- Shaft of a small servo motor in a robot's wrist, up to 6,000 rpm, 1.2 N m peak.
- Datum: the motor's mounting face; minus is behind it.
- Belt pulley: bore 8, held by a set screw at +6.5 mm; the shaft may reach +18. Belt force up to 200 N at +12.5, or 130 N at +14.8.
- Bearings: 8 × 19 × 6 from −4.5 to +1.5, and 6 × 15 × 5 from −34 to −29, with a spring washer behind it.
- Magnet rotor: bore 12, from −28.5 to −7.5, pressed on from behind.
- Brake disc: bore 6 with a flat 2.5 mm from the axis, from −40.5 to −37.5.
- Encoder disc: bore 5, from −52.5 to −47.5, bonded.
- 1,200 a year, three to an arm.

Everything sits on one line, so the shaft is a row of steps that fall away from a Ø15 collar. The rotor is pressed on from behind against that collar, then the rear bearing, and the brake and encoder discs follow. The front bearing comes from the other end, against a Ø11 shoulder.

The belt loads it most. At the front bearing's edge 200 N × 11 mm = 2.2 N m bends an 8 mm section: 2,200 / 50 = 44 MPa. 42CrMo4 carries that at 6,000 rpm with much in hand.

The bearing journals are ground in one setting, 0.008 mm over size. The rotor's seat is Ø12.02 for a press fit. The pulley's end is Ø7.98, so it slides on, and a flat 0.5 mm deep takes the set screw. A second flat, 2.5 mm from the axis, drives the brake disc. The shaft is 69.5 mm long and turned from both ends.

CAD program (FreeCAD, mm):

```python
"""Wrist rotor shaft."""

import FreeCAD as App
import Part
from FreeCAD import Vector

PLAY = 0.04
SMALL_TIGHT = 0.008
PIN_TIGHT = 0.02
SLIP = 0.02  # what comes off the seats of the encoder disc and the pulley, so that they slide on
PULLEY_BEARING = (6, 15, 5)
SERVO_PILOT = 2.5
WRIST_SERVO_SHAFT_D, WRIST_SERVO_SHAFT = 8, 17
WRIST_SERVO_STATOR, WRIST_SERVO_BRAKE = 35.5, 12
WRIST_ROTOR = (12, 23.2, -28.5, -7.5)
DRIVE_END_BEARING, WRIST_BEARINGS, WRIST_WASHER = (8, 19, 6), (-4.5, -34), (12, 14.8, 0.5)  # 698; where it and the rear 696 begin; the wave washer behind that, as fitted
WRIST_ENCODER_DISC = (5, 14, 5)
WRIST_BRAKE_FACE, WRIST_ENCODER_FACE = -WRIST_SERVO_STATOR, 1 - WRIST_SERVO_STATOR - WRIST_SERVO_BRAKE  # the encoder is centred in a recess of the brake
SMALL_FLAT = 2.5
WRIST_WASHER_Z = WRIST_BEARINGS[1] - WRIST_WASHER[2]
WRIST_SHAFT_START = WRIST_ENCODER_FACE - 1 - WRIST_ENCODER_DISC[2]
WRIST_SHAFT = [
    (WRIST_ENCODER_DISC[0] - SLIP, WRIST_ENCODER_FACE - 1), (PULLEY_BEARING[0] - PLAY, WRIST_WASHER_Z), (PULLEY_BEARING[0] + SMALL_TIGHT, WRIST_BEARINGS[1] + PULLEY_BEARING[2]),
    (8.5, WRIST_ROTOR[2]), (WRIST_ROTOR[0] + PIN_TIGHT, WRIST_ROTOR[3]), (15, WRIST_ROTOR[3] + 2), (11, WRIST_BEARINGS[0]),
    (DRIVE_END_BEARING[0] + SMALL_TIGHT, SERVO_PILOT), (WRIST_SERVO_SHAFT_D - SLIP, WRIST_SERVO_SHAFT)]


def stepped(start, steps):
    """The (radius, z) line of a turned outside, with a lead-in chamfer at its ends and on shoulders at least 0.9 high, where the step is over 0.8 long."""
    line = []
    for k, (d, to) in enumerate(steps):
        begin = steps[k - 1][1] if k else start
        for z, other, inward in ((begin, k - 1, 1), (to, k + 1, -1)):
            drop = (d - steps[other][0]) / 2 if 0 <= other < len(steps) else 1
            c = 0.3 if drop >= 0.9 and to - begin > 0.8 else 0
            line += [(d / 2 - c, z), (d / 2, z + inward * c)][::inward] if c else [(d / 2, z)]
    return line


def half_section(start, steps):
    line = stepped(start, steps) + [(0, steps[-1][1]), (0, start)]
    points = [Vector(r, 0, z) for r, z in line]
    return Part.Face(Part.makePolygon(points + points[:1]))


def flat(distance, start, stop, width=60):
    """What a flat takes off a shaft, on its +x side."""
    return Part.makeBox(width / 2, width, stop - start, Vector(distance, -width / 2, start))


WRIST_SHAFT_FLATS = [(WRIST_SERVO_SHAFT_D / 2 - 0.5, SERVO_PILOT + 1, WRIST_SERVO_SHAFT), (SMALL_FLAT, WRIST_SHAFT[0][1], WRIST_BRAKE_FACE)]

part = half_section(WRIST_SHAFT_START, WRIST_SHAFT).revolve(Vector(0, 0, 0), Vector(0, 0, 1), 360)
for cut in WRIST_SHAFT_FLATS:
    part = part.cut(flat(*cut))

result = part.removeSplitter()
Part.show(result)
```
